At the tip of each drone arm one piece holds the motor above and houses its speed controller. Origin: where the motor's vertical axis crosses the arm's; x points outward.

- Arm tube: 30 mm outside, ending at x −56, with a locating hole in its top at x −66.
- Motor: 69 mm across, four M4 threads 8 deep on a 32 mm circle, at 45° to the arm. Its leads come down at x −25 through a grommet for a 13 mm hole.
- Controller: 68 x 34 x 15 mm, centred at x 8, z −20 to −5, lying on a lid that closes at z −17. Lid screws, M3: (−47, ±20) and (53, ±20). The phase leads loop over it with a 9 mm bend.
- Thrust 80 N, torque 2.2 N m.
- Rain and rinsing; the controller gives off heat. Every gram counts.
- 1,200 a year.

One milled piece of 6061-T6 is motor seat, tube socket and housing at once, and spreads the controller's heat. It is anodised against spray.

The housing opens downward, so rain meets a closed roof with only the motor's holes and the grommet in it. The roof is 3.5 mm thick, so an M4 x 10 screw takes 6.5 mm of the motor's threads. Its underside is at z 13.5, which leaves 18.5 mm over the controller for the leads' loop.

Side walls are 2 mm. The room narrows from 46 to 31 mm at both ends, and the metal left in the corners takes the lid's blind M3 threads.

The tube sits 48 mm deep in a 30.1 mm bore. The sleeve is slit on both sides and closed by four M3 screws, so it grips evenly. A 2 mm hole above the tube takes the locating screw, which keeps the motor upright.

The model, in CadQuery:

```python
"""Motor mount."""

import cadquery as cq

TAP_DEPTH = 8
M3_CLEAR = 3.4
M4_CLEAR = 4.5
TUBE_D = 30
SEAT_PLAY = 0.1  # a stock tube slides into its seat, and the pinch screws take up the play
SLEEVE_D, SLEEVE_H, SLEEVE_FILLET, SLEEVE_SIDE, TUBE_STOP, WIRE_BORE, LEAD_IN = 36, 34, 6.5, 18.5, 4, 24, 0.5
LUG_Y, LUG_H, PINCH_Y, SPOT_D, SLIT, SAW_D, SAW_Y = 25, 12, 21.3, 6.2, 1.2, 40, 31
LOCATOR_D = 2
POD_X, POD_W, POD_CORNER, POD_NOSE, POD_TOP_T = (-52, 58), 50, 5, 5, 3.5
POD_SLEEVE_X, POD_LUG_L, POD_PINCH, POD_SAW_X, POD_LOCK_X = -104, 26, (-98, -85), -86, -66
POD_ROOM, POD_ROOM_R = (((-49, 54), 31), ((-42, 48), 46)), 4.5
COVER_SCREWS = ((-47, 20), (-47, -20), (53, 20), (53, -20))
MOTOR_PCD = 32
LEAD_X = -25
LEAD_HOLE = 13


def block(xs, ys, zs):
    """A box between two x, two y and two z."""
    size = [abs(b - a) for a, b in (xs, ys, zs)]
    return cq.Workplane("XY").box(*size).translate((sum(xs) / 2, sum(ys) / 2, sum(zs) / 2))


def sleeve(start, end):
    """A tube sleeve with flats above and below, and lugs blended into it."""
    length = end - start
    plane = cq.Workplane("YZ", origin=(start, 0, 0))
    return (
        plane.circle(SLEEVE_D / 2).extrude(length)
        .intersect(plane.rect(2 * SLEEVE_D, SLEEVE_H).extrude(length))
        .union(plane.rect(2 * LUG_Y, LUG_H).extrude(length))
        .edges("|X")
        .filter(lambda e: abs(abs(e.Center().z) - LUG_H / 2) < 0.01 and abs(e.Center().y) < 0.9 * LUG_Y)
        .fillet(SLEEVE_FILLET)
    )


def saw_cut(start, end, y, d, width):
    """What a saw of diameter d takes between two x of its centre."""
    return (
        cq.Workplane("XY", origin=((start + end) / 2, y, -width / 2))
        .slot2D(end - start + d, d)
        .extrude(width)
    )


def drilled(points, z, d, depth):
    """Round holes upwards from z."""
    return cq.Workplane("XY", origin=(0, 0, z)).pushPoints(points).circle(d / 2).extrude(depth)


def tube_seat(mouth, floor, through):
    """A bore for the arm tube along x, with a lead-in, and the way for the wires on from its floor."""
    r = (TUBE_D + SEAT_PLAY) / 2
    return (
        cq.Workplane("XY")
        .polyline([(mouth, 0), (mouth, r + LEAD_IN), (mouth + LEAD_IN, r), (floor, r),
                   (floor, WIRE_BORE / 2), (through, WIRE_BORE / 2), (through, 0)])
        .close()
        .revolve(360, (0, 0, 0), (1, 0, 0))
    )


top, (back, nose) = SLEEVE_H / 2, POD_X

p = block(POD_X, (-POD_W / 2, POD_W / 2), (-top, top)).edges("|Z and >X").fillet(POD_CORNER)
p = p.cut(
    cq.Workplane("XZ")
    .polyline([(nose - POD_NOSE, top), (nose, top - POD_NOSE), (nose, top)])
    .close()
    .extrude(POD_W, both=True)
)
p = p.union(sleeve(POD_SLEEVE_X, back))

for s in (1, -1):
    side = block((POD_SLEEVE_X + POD_LUG_L, back), (s * SLEEVE_SIDE, s * POD_W), (-top, top))
    p = p.cut(side.edges("|Z").fillet(SLEEVE_FILLET))
    p = p.cut(saw_cut(POD_SLEEVE_X - SAW_D / 2, POD_SAW_X, s * SAW_Y, SAW_D, SLIT))

# Spot face, clearance above the slit and M3 below it
pinch = [(x, s * PINCH_Y) for x in POD_PINCH for s in (1, -1)]
p = p.cut(drilled(pinch, -top, 3, top))
p = p.cut(drilled(pinch, 0, M3_CLEAR, LUG_H / 2))
p = p.cut(drilled(pinch, LUG_H / 2, SPOT_D, top))

for xs, w in POD_ROOM:
    p = p.cut(block(xs, (-w / 2, w / 2), (-top, top - POD_TOP_T)).edges("|Z").fillet(POD_ROOM_R))

p = p.cut(tube_seat(POD_SLEEVE_X, back - TUBE_STOP, back + 10))
p = p.cut(drilled([(POD_LOCK_X, 0)], 0, LOCATOR_D, top))

deck = cq.Workplane("XY", origin=(0, 0, top))
p = p.copyWorkplane(deck).polarArray(MOTOR_PCD / 2, 45, 360, 4).hole(M4_CLEAR)
p = p.copyWorkplane(deck).pushPoints([(LEAD_X, 0)]).hole(LEAD_HOLE)

# M3 holes, drilled deeper than they are tapped
p = p.cut(drilled(COVER_SCREWS, -top, 2.5, TAP_DEPTH + 3))
p = p.cut(drilled(COVER_SCREWS, -top, 3, TAP_DEPTH))

result = p
```
